A tracked robot chassis has two side beams, one inside each track loop. This cross beam joins them and carries two deck posts. Datum: the beam's middle, on its underside.

- Rests on two pads, 40 x 40 mm, centred 240 mm to each side. The side beams' outer faces are at 265 mm; end caps there tie the cross beam to them.
- Road wheels of 70 mm radius turn before and behind it. Their axles are 80 mm away and 36 mm below the datum.
- The track's guide lugs pass overhead and may sag to 65 mm above the datum.
- Deck posts, 30 mm square, stand on top at 145 mm each side.
- A floor frame hangs from M8 bolts entering from below at 115 mm each side.
- Load: 1,270 N of shear, reversed between the ends, when the chassis stands on opposite corners; 720 N down each post.
- Outdoors, in mud. 100 a year.

The wheels decide the width. A tube 30 mm wide with 4 mm corners clears them by 5.8 mm; one 40 mm wide would leave 1.5. Height is freer, so I stand a 50 x 30 x 2 tube on edge, which leaves 15 mm under the sagging lugs.

Bending is worst at the pads' inner edges: 1,270 N x 220 mm / 3,815 mm³ = 73 MPa, against a yield of 235 for S235. The posts' load, twist and the weld raise that, which a load test should confirm.

The beam is sawn to 530 mm, flush with the side beams' outer faces, so each cap can lie flat across both. A 2 mm wall is too thin for an M8 thread, so two countersunk holes in the underside take rivet nuts. They lie 115 mm out, away from the pads' welds.

The part in FreeCAD (millimetres):

```python
"""Top beam. Its origin lies in the middle of the tube, 25 above the datum on the underside; x runs along the beam, z up."""

import FreeCAD as App
import Part
from FreeCAD import Vector

SIDES = {"right": 1, "left": -1}
TRACK_X = 245
SQUARE_TUBE = (30, 30, 2)
SIDE_TUBE = (40, 60, 4)
TOP_TUBE = (30, 50, 2)
SQUARE = SQUARE_TUBE[0]
TOP_BEAM_L = 2 * TRACK_X + SIDE_TUBE[0]
RIVET_NUT_D = 11
RIVET_NUT_HEAD = 12
FLOOR_X = 145


def rounded_bar(length, width, height, radius):
    bar = Part.makeBox(length, width, height, Vector(-length / 2, -width / 2, -height / 2))
    return bar.makeFillet(radius, [e for e in bar.Edges if e.BoundBox.XLength > length / 2])


def make_tube(tube, length):
    width, height, wall = tube
    outside = rounded_bar(length, width, height, 2 * wall)
    inside = rounded_bar(length, width - 2 * wall, height - 2 * wall, wall)
    return outside.cut(inside)


def rivet_nut_seat(wall):
    """The countersunk hole of a rivet nut, sunk from z = 0 through one wall."""
    sink = (RIVET_NUT_HEAD - RIVET_NUT_D) / 2
    hole = Part.makeCylinder(RIVET_NUT_D / 2, wall + 1 - sink, Vector(0, 0, -wall - 1))
    head = Part.makeCone(RIVET_NUT_D / 2, RIVET_NUT_HEAD / 2, sink, Vector(0, 0, -sink))
    return hole.fuse(head)


beam = make_tube(TOP_TUBE, TOP_BEAM_L)
for side in SIDES.values():
    seat = rivet_nut_seat(TOP_TUBE[2])
    seat.Placement = App.Placement(
        Vector(side * (FLOOR_X - SQUARE), 0, -TOP_TUBE[1] / 2),
        App.Rotation(Vector(1, 0, 0), 180),
    )
    beam = beam.cut(seat)

result = beam
Part.show(result)
```
